- Closes one side of a domed floor robot; removable for service.
- Datum: the body's axis at floor level; x to this side, y rearward, z up.
- Outer face, flush with the covers around it: cylinder of 330 mm radius, a dome about z 675 above it, and a flat at x 310.
- Neighbouring covers end at x 216.5, the service lid (behind y 70, above z 680) at 216. Lower edge: z 138.
- Fixing faces, M5, 16 mm inside the outer face: at 45.5° from the front and from the rear, z 510; on the flat at y ±67, z 195.
- Lamp: 170 mm round, at y 0, z 675.
- Laser scanner's view: z 176 to 207, from the front edge to y −113.
- Below that view: steel edges of the frame 2 mm inside the wall, at z 140 to 145 and 174 to 176; the bumper 1 mm outside it, up to z 144 and round to 71° from the front.
- Camera pod: 49.5° from the front, opening z 702 to 726, 43 mm wide seen from the side; two 2.9 mm tapping screws, 6° to either side of its middle and 10° up from the dome's centre.
- Rear sensor: two 10.2 mm barrels, 20 mm apart, 57° from the rear, z 210.
- Knocks and wet wiping. 100 a year.

The panel curves two ways and has a flat, so it cannot be bent from sheet. At 100 a year an injection mould of this size would not pay. Vacuum forming 4 mm ABS over one simple form does, with routing, jig drilling and paint after it.

The shape suits the process. Drawn along x, it is only 92 mm deep on a piece about 500 mm wide and 785 mm high, and even at its front and rear edges the wall leans 41° from the draw. So it leaves the form easily and thins little.

The edges stop at x 217.5, which leaves a 1 mm seam, and 1.5 mm at the service lid. All openings are routed afterwards: 170.4 mm for the lamp, which leaves a glue line of 0.2 mm all round, and a slot that runs out through the front edge, so that no web crosses the scanner's view. The strip left under the slot is 38 mm high and free over 166 mm, too limp for knocks by itself; the frame's edges, 2 mm behind it, take them. The bumper overlaps its lowest 6 mm, so the panel is lifted over that before it comes off sideways. Four 10.5 mm holes take bonded bosses, which bridge the 12 mm to the fixing faces and sink the screw heads.

The part in CadQuery (millimetres):

```python
"""Plain side panel. It is built at negative x: the brief's x is -x here. What is cut only for side > 0 belongs to the opposite panel."""

import math
import cadquery as cq

R = 330
EQUATOR = 675
FLAT = 310
WALL = 4
SEAM_X = 217
SEAM_GAP = 1
HEM = 138
SLOT_LOW, SLOT_HIGH, SLOT_END = 176, 207, -113
ROUTED_R = 3.5  # corners of routed openings
BOND = 0.2  # glue line round the lamp
BOSS_H = 12
SEAT_R = R - WALL - BOSS_H
PANEL_SCREW_Z = (284, 510)
SIDE_SCREW_ANGLE, SCREW_HOLE = 45.5, 10.5
FLAT_SCREW_Y, FLAT_SCREW_Z = 67, 195
PORT_PITCH = 20
PORT_D = 11
REAR_PORT_ANGLES, REAR_PORT_Z = (161, 123), 210  # the robot's rear sensors, two on each side; this panel takes the one at 123 degrees
POD_ANGLE = 49.5
POD_LOW = 711
POD_SCREW_ANGLE, POD_SCREW_RISE = 6, 10
SCALLOP_W = 56
SCALLOP_LOW = 702
SCALLOP_TOP = 726
RING_D = 170
CLEAR = {3: 3.4, 4: 4.5, 5: 5.5, 6: 6.6, 8: 9, 10: 11}  # ISO 273 medium
SIDES = (1, -1)

side = -1


def sin(angle):
    return math.sin(math.radians(angle))


def cos(angle):
    return math.cos(math.radians(angle))


def plan(angle, radius, centre_y=0):
    return radius * sin(angle), centre_y - radius * cos(angle)


def around(angle, radius, z):
    """On an upright cylinder, with z outward and y up."""
    return cq.Plane(origin=(*plan(angle, radius), z), xDir=(cos(angle), sin(angle), 0), normal=(*plan(angle, 1), 0))


def on_dome(angle, rise, radius=R):
    """On a sphere about the dome's centre, with z outward."""
    return cq.Plane(
        origin=(*plan(angle, radius * cos(rise)), EQUATOR + radius * sin(rise)),
        xDir=(cos(angle), sin(angle), 0),
        normal=(*plan(angle, cos(rise)), sin(rise)),
    )


def drill(place, d, points=((0, 0),), depth=20):
    """Round bars that reach from above the place down into it."""
    return cq.Workplane(place).pushPoints(points).circle(d / 2).extrude(depth, both=True)


def hull(inset=0.0):
    """The body's outer form, or the form so far inside it."""
    radius, low = R - inset, HEM - 20 - inset
    return (
        cq.Workplane("XZ")
        .moveTo(0, low)
        .lineTo(radius, low)
        .lineTo(radius, EQUATOR)
        .threePointArc((radius * cos(45), EQUATOR + radius * sin(45)), (0, EQUATOR + radius))
        .close()
        .revolve(360, (0, 0, 0), (0, 1, 0))
        .intersect(cq.Workplane().box(2 * (FLAT - inset), 4 * R, 8 * R))
    )


def scallop(width):
    """The opening under and behind a pod: it frees the camera's view and passes its cable."""
    return (
        cq.Workplane("YZ")
        .moveTo(width / 2, POD_LOW + 1)
        .lineTo(width / 2, SCALLOP_TOP)
        .lineTo(-width / 2, SCALLOP_TOP)
        .lineTo(-width / 2, POD_LOW + 1)
        .threePointArc((0, SCALLOP_LOW), (width / 2, POD_LOW + 1))
        .close()
        .extrude(side * R)
        .edges("|X")
        .fillet(ROUTED_R)
    )


room = (
    cq.Workplane()
    .box(R, 4 * R, 4 * R, centered=(True, True, False))
    .translate((side * (SEAM_X + SEAM_GAP / 2 + R / 2), 0, HEM))
)
panel = hull().cut(hull(WALL)).intersect(room)

# All that is routed out of a side panel, seen along x
ring = cq.Workplane("YZ").center(0, EQUATOR).circle(RING_D / 2 + BOND).extrude(side * R)
slot = (
    cq.Workplane("YZ")
    .center(SLOT_END - 150 / 2, (SLOT_LOW + SLOT_HIGH) / 2)
    .rect(150, SLOT_HIGH - SLOT_LOW)
    .extrude(side * R)
    .edges("|X")
    .fillet(ROUTED_R)
)
pod_opening = scallop(SCALLOP_W * sin(POD_ANGLE)).translate((0, plan(POD_ANGLE, R - WALL)[1], 0))
panel = panel.cut(ring).cut(slot).cut(pod_opening)

# Screw holes
flat_screws = [(j * FLAT_SCREW_Y, FLAT_SCREW_Z) for j in SIDES]
panel = panel.cut(cq.Workplane("YZ").pushPoints(flat_screws).circle(SCREW_HOLE / 2).extrude(side * R))
for angle in (SIDE_SCREW_ANGLE, 180 - SIDE_SCREW_ANGLE):
    panel = panel.cut(drill(around(side * angle, SEAT_R, PANEL_SCREW_Z[1]), SCREW_HOLE))
for s in SIDES:
    place = on_dome(side * POD_ANGLE + s * POD_SCREW_ANGLE, POD_SCREW_RISE, R - WALL)
    panel = panel.cut(drill(place, CLEAR[3]))

# Rear sensor ports
rear_port = around(side * REAR_PORT_ANGLES[1], R - WALL - 0.7, REAR_PORT_Z)
panel = panel.cut(drill(rear_port, PORT_D, [(s * PORT_PITCH / 2, 0) for s in SIDES]))

result = panel
```
